Please design the fixed pivot pin for the two latching levers in our circuit breaker. Each lever has its own pin, so we need 400,000 a year.

The pin crosses a U-shaped steel frame. Its sides are 2 mm thick, 25.6 mm apart inside and 29.6 mm outside, with 3.1 mm holes in line. Between them the lever turns on a hub 25.2 mm long with a 3.1 mm bore. The pin goes in from one side, through frame and hub, and must then stay for good without turning nuts or clips.

The plastic walls of the case leave at least 0.9 mm beyond each outer face of the frame.

The more heavily loaded lever is pushed by two 76 N springs and by 75 N from the contacts, while its latch holds back 65 N. That leaves 162 N on the pin, spread by the hub. When the breaker trips, the lever swings through 22.5° and stops sharply. The joint is greased.

A headed pin, riveted over at its far end, is permanent and needs no loose parts. Cold heading forms it from wire without waste, which suits 400,000 a year. C10C is soft enough to be riveted in place; the finish is zinc.

The shank is 3 mm in diameter, for 0.1 mm of play in both frame and hub, and 29.6 mm long, flush with the frame's outer faces. Each end carries half the load: 81 N over 7.1 mm² is about 11 MPa in shear.

The head is 4.6 mm across and 0.6 mm high. It covers the 3.1 mm hole by 0.75 mm all round and stays inside the 0.9 mm beside the frame. The other end starts as a 3 mm tail standing 0.89 mm proud. Riveting spreads the same steel to 4 mm diameter and 0.5 mm height, so that end clears the case wall too.

The model, in OpenSCAD:

```openscad
// Frame pin.

$fn = 96;

PIN = 3;
FRAME_T = 2;
FRAME_X = 12.8;

// A round piece along z, from [diameter, start, end] of each step.
module pin(steps) {
    rotate_extrude()
        for (s = steps)
            translate([0, min(s[1], s[2])])
                square([s[0] / 2, abs(s[2] - s[1])]);
}

HEAD_RIM = 0.8;
HEAD_H = 0.6;
PEEN_RIM = 0.5;
PEEN_H = 0.5;

// The end of a rivet beyond a face, as set or as headed.
function tail(d, face, riveted) =
    let (
        peened = d + 2 * PEEN_RIM,
        width = riveted ? peened : d,
        height = riveted ? PEEN_H : PEEN_H * pow(peened / d, 2)
    )
    [width, face, face + sign(face) * height];

riveted = true;
d = PIN;
half = FRAME_X + FRAME_T;

pin([
    [d + 2 * HEAD_RIM, half, half + HEAD_H],
    [d, -half, half],
    tail(d, -half, riveted)
]);
```
